Where a drone's right wing crosses the body, a block joins the foam panel to the mounting bolts. It fills the 50 mm from the centre plane to the panel, with the panel's flat-bottomed section of 220 mm chord, 10.5% thick. Positions are ahead of the trailing edge and up from the underside. A 14 mm spar passes at 135 mm, 8.2 mm up. A 4 mm pin enters 20 mm deep from the centre, at 49 mm and 5.5 mm up. Two M4 bolts, 28 mm out at 55 and 155 mm, clamp it onto 7 mm spacers; in a hard turn the forward one pulls 31 N. The aileron's lead leaves for the panel at 80 mm. Wing leads rise through a deck notch 21 mm long, centred at 197 mm, with its inner side 33 mm out, and need room to loop and cross to the other wing. A hatch needs the last 24 mm free. Build 200 a year.

Foam would crush under the bolts, and the leads need a hollow, so the root is a separate printed ASA block. Printing makes solid and hollow regions in one piece without a tool.

The skin is about 1.2 mm thick, closed outboard by a 1.1 mm rib that glues to the panel. The inboard side is open, so leads can cross. Solid material stays only where load enters: round the 14.2 mm spar bore, at the forward bolt, and from 24 to 61 mm, where pin and aft bolt sit.

Each bolt head bears 6 mm above the underside, in an 8.4 mm counterbore. At 31 N on about 29 mm² the pressure is 1 MPa, before tightening.

The window over the deck notch is 22 mm wide. One end is gabled at 45°, so that it closes without support when the block is printed on its outer rib. The tail end is cut off at 24 mm for the hatch.

The model, in build123d:

```python
"""Right root block."""

from build123d import *

BOND = 0.1
PLUG_NOTCH, PLUG_NOTCH_Y = (664, 21, 3.5), 33  # wing leads, in the deck's right edge: x, length, depth; its inner side
ROOT_NOTCH = 24
WING_X = 467
ROOT_CHORD = 220
ROOT_Y = 50
SEAM = 0.2
FOIL_UNDER = [(22, 0), (8, 0), (0, 1), (0, 3.2)]
FOIL_NOSE = [(0, 3.2), (0, 7.2), (13, 10.5), (31, 10.5)]
FOIL_BACK = [(31, 10.5), (54, 10.5), (77, 6.2), (100, 0.85)]
SPAR_X = 135
SPAR_Z = 8.2
SPAR_D = 14
WING_PIN_X, WING_PIN_Z, WING_PIN_D, WING_PIN_L = 49, 5.5, 4, 40
BOLT_X = (55, 155)
BOLT_Y = 28
BOLT_SEAT = 6
BLOCK_WALL = 1.1
LEAD_X, PITOT_LEAD_X, LEAD_WAY = 80, 171, 5  # lead holes in the rib: aileron; airspeed probe, which only the left wing has, so unused here; diameter
LOW = (Align.CENTER, Align.CENTER, Align.MIN)


def foil(y, chord, trail=0):
    curves = [[Vector(trail + chord * (1 - u / 100), y, chord * h / 100) for u, h in poles] for poles in (FOIL_UNDER, FOIL_NOSE, FOIL_BACK)]
    heel = Vector(trail, y, 0)
    return Wire([*(Edge.make_bezier(*c) for c in curves), Edge.make_line(curves[2][-1], heel), Edge.make_line(heel, curves[0][0])])


side = -1

outline = Face(foil(SEAM, ROOT_CHORD))
room = (Pos(0, 0, BLOCK_WALL + 0.2) * outline) & (Pos(0, 0, -BLOCK_WALL - 0.1) * outline) & (Pos(-2, 0, 0) * outline)
across = Plane(origin=(0, 0, 0), x_dir=(1, 0, 0), z_dir=(0, -1, 0))
with BuildPart() as hollow:
    extrude(room, amount=ROOT_Y - SEAM - BLOCK_WALL, dir=(0, 1, 0))
    with BuildSketch(across):
        with Locations((SPAR_X + 2, 4)):
            Rectangle(SPAR_D + 7, 2 * SPAR_Z + 8.6)
        Rectangle(2 * (BOLT_X[0] + 6), 40)
    extrude(amount=-ROOT_Y, mode=Mode.SUBTRACT)
    with Locations((BOLT_X[1], BOLT_Y - 6, 0)):
        Box(12, ROOT_Y, 60, align=(Align.CENTER, Align.MIN, Align.CENTER), mode=Mode.SUBTRACT)
with BuildPart() as part:
    extrude(outline, amount=ROOT_Y - SEAM, dir=(0, 1, 0))
    add(hollow.part, mode=Mode.SUBTRACT)
    Box(2 * ROOT_NOTCH, 3 * ROOT_Y, 30, mode=Mode.SUBTRACT)
    with BuildSketch(across):
        with Locations((SPAR_X, SPAR_Z)):
            Circle(SPAR_D / 2 + BOND)
        with Locations((LEAD_X, 4), (PITOT_LEAD_X, 4.5)):
            Circle(LEAD_WAY / 2)
    extrude(amount=-ROOT_Y, mode=Mode.SUBTRACT)
    with Locations(Location((WING_PIN_X, 0, WING_PIN_Z), (90, 0, 0))):
        Cylinder(WING_PIN_D / 2 + 0.1, WING_PIN_L + 1, mode=Mode.SUBTRACT)
    with Locations(*[(x, BOLT_Y, BOLT_SEAT) for x in BOLT_X]):
        Cylinder(2.25, 30, mode=Mode.SUBTRACT)
        Cylinder(4.2, 30, align=LOW, mode=Mode.SUBTRACT)
    if side < 0:
        half = PLUG_NOTCH[1] / 2 + 0.5
        with BuildSketch():  # window for the plugs, gabled to print
            with Locations((PLUG_NOTCH[0] - WING_X, PLUG_NOTCH_Y - 1)):
                Polygon((-half, 0), (0, -half), (half, 0), (half, 10), (-half, 10), align=None)
        extrude(amount=3, both=True, mode=Mode.SUBTRACT)
        mirror(about=Plane.XZ, mode=Mode.REPLACE)

result = part.part
```
